About 1,000 m³/h of air must be led smoothly from a 300 mm roof opening into a fan wheel that turns at up to 1,200 rpm. The piece hangs under a flat guard, whose underside is the datum, on the wheel's axis; six 3.2 mm rivets come through the guard on a radius of 160 mm, the first at 30° and the rest 60° apart. The wheel's eye has an inside radius of 128.5 mm and its upper edge is 26.5 mm below the datum. The fixed piece must reach into the eye without touching; the wheel is centred by hand at assembly, and air that slips back through the gap is lost. The yearly need is 2,000.

A bell mouth suits this: a flat rim to rivet, a rounded flare and a short straight throat. The throat has a 125 mm inside radius and a 1 mm wall, which leaves a 2.5 mm gap to the eye. That is room for hand centring, while little air leaks back.

The ring is 32 mm high, so it enters the eye by 5.5 mm. At 0.28 m³/s the throat speed is 0.28/0.049 = 5.7 m/s, and a 20 mm radius on the air side leads the flow in. The flare ends at a radius of 145 mm, inside the roof opening.

The rim is 344 mm across, 12 mm past the rivets. Soft 5052 in 1 mm spins well over one former, and the shape opens toward the rim, so it comes off freely. Afterwards the throat's edge is trimmed and the six 3.4 mm holes are drilled.

The model, in build123d:

```python
"""Inlet ring. Heights count up from the throat's lower edge; the rim's upper face, at z = 32, lies against the guard's underside."""

from build123d import *

T = 1
RIVET_HOLE = 3.4
LENGTH = 1175
THROAT_D = 250
RING_D = 344
RING_H = 32
BELL_R, RING_RIVET_R = 20, 160
RING_RIVETS = PolarLocations(RING_RIVET_R, 6, 30).locations


def folded(plane, corners, t=T, radius=None):
    """Section of a sheet with square bends, through its outside corners, anticlockwise."""
    outer, radius = [Vector(c) for c in corners], radius or 2 * t
    inward = [Vector(0, 0, t).cross((b - a).normalized()) for a, b in zip(outer, outer[1:])]
    inner = [c + before + after for c, before, after in zip(outer, [Vector(), *inward], [*inward, Vector()])]
    with BuildSketch(plane) as section:
        Polygon(*outer, *inner[::-1], align=None)
        for bends, r in ((inner[1:-1], radius - t), (outer[1:-1], radius)):
            fillet([section.vertices().sort_by_distance(c)[0] for c in bends], r)
    return section.sketch


def holes(plane, points, d=RIVET_HOLE):
    """Holes square to a plane, through every wall."""
    with BuildPart(plane) as tool:
        with Locations(*points):
            Cylinder(d / 2, LENGTH)
    return tool.part


def bell(bore_r, bend_r, height, rim_r, t):
    """A spun collar that flares into a flat rim."""
    with BuildPart() as p:
        revolve(folded(Plane.XZ, [(rim_r, height), (bore_r, height), (bore_r, 0)], t, bend_r), Axis.Z)
    return p.part


with BuildPart() as p:
    add(bell(THROAT_D / 2, BELL_R, RING_H, RING_D / 2, T))
    add(holes(Plane.XY, RING_RIVETS), mode=Mode.SUBTRACT)

result = p.part
```
